- One of two swinging cutters of a rough-grass mower.
- It turns freely on a 28 mm bush, 150 mm from the cutter's axis. The bush leaves 4.5 mm of height between a 38 mm flange below and a flat bar above.
- The cutter runs at 3,000 rpm, clockwise from above, and must sweep a 500 mm circle.
- On hitting a stone the blade must be able to fold right back, past fixings of 22 mm radius on the axis.
- Wet grass, sand, hidden stones. Crews replace it in the field.
- 1,200 a year, without spares.

A stone should dent this part, not shatter it. So it is spring steel hardened to 45 HRC, laser-cut from 4 mm sheet, which leaves 0.5 mm of free height on the bush.

It is 50 mm wide and reaches 99 mm from the pivot, which puts its corners on the 250 mm radius. As it folds inward, its corners come no nearer than 48 mm to the axis and clear the fixings.

The blade weighs about 0.15 kg with its centre 194 mm out, so it pulls with 0.15 × 0.194 × 314² = 2.9 kN. The two strips beside the 28.5 mm hole have 65 mm² left after bevelling, which gives about 44 MPa.

Both long edges are ground at 30° to a 0.5 mm land, since a knife edge would chip. Turned over, the blade offers its second edge, 3.5 mm higher.

CAD program (FreeCAD, mm):

```python
"""Blade. About its pivot; both long edges are bevelled."""

from math import radians, sqrt, tan
import FreeCAD as App
import Part
from FreeCAD import Vector

SIDES = (-1, 1)
CUT_D = 500
BLADE_T, BLADE_W, BLADE_R, BLADE_LAND, BLADE_BEVEL = 4, 50, 150, 0.5, 30
BUSH_D = 28
BUSH_PLAY = 0.5

BLADE_TIP = round(sqrt((CUT_D / 2) ** 2 - (BLADE_W / 2) ** 2) - BLADE_R)


def blade_blank():
    half = BLADE_W / 2
    sides = Part.makePolygon([
        Vector(0, -half, 0),
        Vector(BLADE_TIP, -half, 0),
        Vector(BLADE_TIP, half, 0),
        Vector(0, half, 0),
    ])
    end = Part.Arc(Vector(0, half, 0), Vector(-half, 0, 0), Vector(0, -half, 0)).toShape()
    blank = Part.Face(Part.Wire(sides.Edges + [end])).extrude(Vector(0, 0, BLADE_T))
    # The bush hole runs 1 mm past both faces
    hole = Part.makeCylinder((BUSH_D + BUSH_PLAY) / 2, BLADE_T + 2, Vector(0, 0, -1))
    return blank.cut(hole)


half, bevel = BLADE_W / 2, (BLADE_T - BLADE_LAND) / tan(radians(BLADE_BEVEL))
rise = BLADE_T - BLADE_LAND
blade = blade_blank()
for side in SIDES:
    # The wedge's slope continues one bevel beyond the blade at each end
    x = -half - 1
    low = Vector(x, side * (half + bevel), BLADE_LAND - rise)
    outer = Vector(x, side * (half + bevel), BLADE_T + rise)
    inner = Vector(x, side * (half - 2 * bevel), BLADE_T + rise)
    wedge = Part.Face(Part.makePolygon([low, outer, inner, low]))
    blade = blade.cut(wedge.extrude(Vector(BLADE_TIP + half + 2, 0, 0)))

result = blade.removeSplitter()
Part.show(result)
```
